Purpose: hold a gear motor square to the side of a small belt conveyor, in line with the drive roller. Zero is the conveyor's outer face, on the roller's axis.

The face has M5 threads at (−19, −19) and (19, 19). A rigid coupling, 22 mm across, runs from 5 to 33 mm out. Its motor-side set screw is at 26 mm and must be reached with a key after assembly. The other is tightened beforehand.

The motor's flange goes 42 mm out. The motor is 42 mm in diameter, with a 25 mm pilot 2.5 mm high and four M4 threads on a 32 mm circle, the first on the x axis. Its body extends outward from there.

Peak torque is 10 N m and the motor weighs 0.7 kg. Keep within 60 mm square. We build 60 conveyors a year for classrooms.

The mount is a spacer that must clear a turning coupling and react 10 N m. A block of 6061-T6, sawn from square bar and milled from both ends, does this in one piece. Four loose pillars would leave the coupling open to fingers.

It is 53 mm square and 42 mm long. A 42 mm bore, 34 mm deep, clears the coupling all round and ends 1 mm past it. The remaining 8 mm wall has a 25.1 mm hole for the motor's pilot and four 4.5 mm screw holes.

The two long M5 screws run through opposite corners, 26.9 mm from the axis. Their 8.5 mm heads then clear the motor's body by 1.6 mm. Each takes 10 / (2 × 0.0269) = 186 N at peak torque.

A 7 mm side hole, 26 mm out, admits the key. Nothing pilots the block on the conveyor, so the coupled shaft must line it up before the screws are tightened.

The model, in build123d:

```python
"""Motor mount. Stands on the side plate, and carries the gear motor on top."""

import math
from collections import namedtuple
from build123d import *

CLEAR = {2.5: 2.9, 3: 3.4, 4: 4.5, 5: 5.5, 6: 6.6, 8: 9, 10: 11}
UP = (Align.CENTER, Align.CENTER, Align.MIN)


def ring(pcd, count, start=0):
    return [(pcd / 2 * math.cos(a), pcd / 2 * math.sin(a)) for a in (math.radians(start + 360 * k / count) for k in range(count))]


def pair(half, middle=0):
    return middle - half, middle + half


def on(points, z=0):
    """Places on a face that looks up. A hole or screw goes down a place's z."""
    return [Pos(x, y, z) for x, y in points]


def facing(way, *points):
    return [Location(Plane(point, z_dir=way)) for point in points]


def disc(d, z0, z1, at=((0, 0),), mode=Mode.ADD):
    with Locations(*on(at, min(z0, z1))):
        Cylinder(d / 2, abs(z1 - z0), align=UP, mode=mode)


def outline(corners):
    """A face from corners (x, y); a third number is a chamfer there, or a radius if it is negative."""
    points, spans = [Vector(c[0], c[1]) for c in corners], []
    for k, (corner, here) in enumerate(zip(corners, points)):
        size = corner[2] if len(corner) > 2 else 0
        back, ahead = (points[k - 1] - here).normalized(), (points[(k + 1) % len(points)] - here).normalized()
        half = math.acos(max(-1, min(1, back.dot(ahead)))) / 2
        reach = size if size >= 0 else -size / math.tan(half)
        middle = here + (back + ahead).normalized() * (size - size / math.sin(half)) if size < 0 else None
        spans.append((here + back * reach, middle, here + ahead * reach))
    edges = []
    for (start, middle, end), following in zip(spans, spans[1:] + spans[:1]):
        if (end - start).length > 1e-6:
            edges.append(Edge.make_line(start, end) if middle is None else Edge.make_three_point_arc(start, middle, end))
        if (following[0] - end).length > 1e-6:
            edges.append(Edge.make_line(end, following[0]))
    face = Face(Wire(edges))
    return face if face.normal_at().Z > 0 else -face


def oblong(xs, ys, radius):
    return outline([(x, y, -radius) for x, y in ((xs[0], ys[0]), (xs[1], ys[0]), (xs[1], ys[1]), (xs[0], ys[1]))])


def raised(face, z0, z1, draft=0, mode=Mode.ADD):
    """Extrudes a face of the XY plane from z0 to z1; with a draft it narrows toward z1."""
    start = face.moved(Pos(0, 0, z0))
    return extrude(start if z1 > z0 else -start, abs(z1 - z0), taper=draft, mode=mode)


def hole(places, *wall):
    """Holes whose wall is given as (diameter, depth) from the mouth down."""
    tool = Solid.revolve(Plane.XZ * outline([(0, -wall[0][1]), *((d / 2, -z) for d, z in wall), (0, -wall[-1][1])]), 360, Axis.Z)
    with Locations(*places):
        add(tool, mode=Mode.SUBTRACT)


Bore = namedtuple("Bore", "kind place size depth above")
HOLE_TABLE = []  # the holes cut by drill(), for those who program the machines; the two bores on the axis are not in it


def listed(kind, places, size, depth, above=0):
    HOLE_TABLE.extend(Bore(kind, place, size, depth, above) for place in places)
    return places


def drill(places, d, depth, above=0):
    hole(listed("drill", places, d, depth, above), (d, -above), (d, depth))


CONVEYOR_WIDE = 130
MOUNT, MOUNT_LONG, MOUNT_BORE, MOUNT_WALL = 53, 42, 42, 8
MOUNT_SCREWS = [(-19, -19), (19, 19)]
GEAR_MOTOR_PILOT = 25
GEAR_MOTOR_SCREWS = ring(32, 4)
COUPLING_SCREWS = (76, 91)

with BuildPart() as mount:
    raised(oblong(pair(MOUNT / 2), pair(MOUNT / 2), 4), 0, MOUNT_LONG)
    disc(MOUNT_BORE, 0, MOUNT_LONG - MOUNT_WALL, mode=Mode.SUBTRACT)
    disc(GEAR_MOTOR_PILOT + 0.1, 0, MOUNT_LONG, mode=Mode.SUBTRACT)
    drill(on(GEAR_MOTOR_SCREWS, MOUNT_LONG), CLEAR[4], MOUNT_WALL)
    drill(on(MOUNT_SCREWS, MOUNT_LONG), CLEAR[5], MOUNT_LONG)
    drill(facing((1, 0, 0), (MOUNT / 2, 0, COUPLING_SCREWS[1] - CONVEYOR_WIDE / 2)), 7, 8)  # for the coupling's set screw

result = mount.part
```
